Design the saddle that carries a drone's rotor motor on its arm, a 40 mm tube with a 1 mm wall. Origin: where the rotor's vertical axis crosses the tube's axis, x outward.

On top, at z = 23, sit the motor, on four M4 screws at (±18, ±26.5), and the tongue of the motor controller, on two M3 screws at (-25, ±14). Below, at z = -34, hangs a spray rod's flange on four M3 screws at x = -26 and 8, y = ±10.5. The tube ends at x = 45 and has side holes for M3 screw tips at x = -43, 7 and 39; the last pair also holds the lamp in the tube's end. The controller's body begins at x = -58.

When folded, a 15 mm wide clip at x = 37 grips the saddle between its top face and a flat at z = -22.5, with its back at y = -31. Below that flat, all must be clear from x = 27 outward, but for a radius of up to 4 mm in the corner.

The rotor lifts 140 N with 5.7 N m of torque. It must stand upright without adjustment and come off for repair. 8,000 a year.

Table, ring and foot all run along the tube, so one extruded section in 6061-T6 holds them. It is cut to 93 mm, then milled and drilled.

The ring has a 40.1 mm bore and a wall of about 2.5 mm. A 1.5 mm slit underneath and two M4 pinch screws close it on the tube. Friction alone could let the rotor tilt, so M3 screws through both sides stand in the tube's holes and set it upright.

The table is 62 mm wide, which puts its edges at ±31 mm for the clip, and 3.5 mm thick. Lift puts only 70 N on each side of it. The motor's screws come from below, through 4.5 mm holes.

The foot is 28 mm wide and 4 mm thick, tapped for the spray rod's flange, and stands on the two pinch lugs. Outward of x = 27 foot and lugs are milled away, which leaves the clip its flat. The ring's sides have no grooves: no part needs one, and at 0.8 mm deep it would cost a cut and thin the wall from 2.45 to 1.65 mm.

The part in CadQuery (millimetres):

```python
"""Motor mount."""

import cadquery as cq

LEAD_IN = 0.6  # chamfer at the mouth of a bore
ARM_D = 40
ARM_BORE = ARM_D + 0.1  # of the clamps round the tubes
MOUNT_FROM, MOUNT_L, MOUNT_R, TABLE_Z, TABLE_T, TABLE_HALF = -48, 93, 22.5, 23, 3.5, 31
LUG_END, LUG_HALF, FOOT_Z, PINCH_XS, PINCH_Z = 27, 7, -34, (-36, 18), -26.2
MOUNT_SCREW_XS, LAMP_SCREW_X = (-43, 7), 39  # their tips stand in holes of the tube, and set the rotor upright
BASE_SCREW = (18, 26.5)
TONGUE_SCREW = (-25, 14)
ROD_X = -9
ROD_SCREW = (17, 10.5)

MOUNT_TO = MOUNT_FROM + MOUNT_L
SLIT, FOOT_HALF, FOOT_T = 1.5, 14, 4


def end_view():
    """The workplane of outlines in y and z, extruded along x."""
    return cq.Workplane("YZ", origin=(MOUNT_FROM, 0, 0))


def both_halves(half):
    return half + [(-y, z) for y, z in half[::-1]]


def make_motor_mount():
    table_bottom = TABLE_Z - TABLE_T
    table = (
        end_view()
        .polyline(both_halves([(16, 14), (18, table_bottom), (TABLE_HALF, table_bottom), (TABLE_HALF, TABLE_Z)]))
        .close()
        .extrude(MOUNT_L)
        .edges("|X and (<Y or >Y)")
        .fillet(1)
        .edges("|X")
        .edges(cq.selectors.BoxSelector((MOUNT_FROM, -18.5, table_bottom - 0.5), (MOUNT_TO, 18.5, table_bottom + 0.5)))
        .fillet(1.5)
    )
    foot_top = FOOT_Z + FOOT_T
    foot = (
        end_view()
        .polyline(both_halves([(FOOT_HALF, FOOT_Z), (FOOT_HALF, foot_top), (LUG_HALF, foot_top), (LUG_HALF, -19)]))
        .close()
        .extrude(MOUNT_L)
        .edges("|X and (<Y or >Y)")
        .fillet(0.6)
    )
    mount = (
        end_view()
        .circle(MOUNT_R)
        .extrude(MOUNT_L)
        .union(table)
        .union(foot)
        .cut(end_view().circle(ARM_BORE / 2).extrude(MOUNT_L))
        .faces("<X")
        .edges(cq.selectors.NearestToPointSelector((MOUNT_FROM, 0, 0)))
        .chamfer(LEAD_IN)
    )

    # set screws through the tube
    screw_xs = (*MOUNT_SCREW_XS, LAMP_SCREW_X)
    mount = mount.cut(
        cq.Workplane("XZ").pushPoints([(x, 0) for x in screw_xs]).circle(3 / 2).extrude(MOUNT_R, both=True)
    )

    # end of the lug and foot
    lug_cut = (
        cq.Workplane("XZ")
        .polyline([(LUG_END, -40), (MOUNT_TO + 1, -40), (MOUNT_TO + 1, -MOUNT_R), (LUG_END, -MOUNT_R)])
        .close()
        .extrude(20, both=True)
        .edges("|Y and <X and >Z")
        .fillet(4)
    )
    mount = mount.cut(lug_cut)

    # slit and pinch screws
    slit = cq.Workplane("XY", origin=((MOUNT_FROM + MOUNT_TO) / 2, 0, -40)).rect(MOUNT_L, SLIT).extrude(25)
    pinch = cq.Workplane("XZ").pushPoints([(x, PINCH_Z) for x in PINCH_XS])
    mount = (
        mount.cut(slit)
        .cut(pinch.circle(4.5 / 2).extrude(-LUG_HALF))
        .cut(pinch.circle(4 / 2).extrude(LUG_HALF))
    )

    # screws of the table and the foot
    base_holes = (
        cq.Workplane("XY", origin=(0, 0, table_bottom))
        .rarray(2 * BASE_SCREW[0], 2 * BASE_SCREW[1], 2, 2)
        .circle(4.5 / 2)
        .extrude(TABLE_T)
    )
    x, y = TONGUE_SCREW
    tongue_holes = (
        cq.Workplane("XY", origin=(0, 0, 12))
        .pushPoints([(x, -y), (x, y)])
        .circle(3 / 2)
        .extrude(TABLE_Z - 12)
    )
    rod_holes = (
        cq.Workplane("XY", origin=(ROD_X, 0, FOOT_Z))
        .rarray(2 * ROD_SCREW[0], 2 * ROD_SCREW[1], 2, 2)
        .circle(3 / 2)
        .extrude(FOOT_T)
    )
    return mount.cut(base_holes).cut(tongue_holes).cut(rod_holes)


result = make_motor_mount()
```
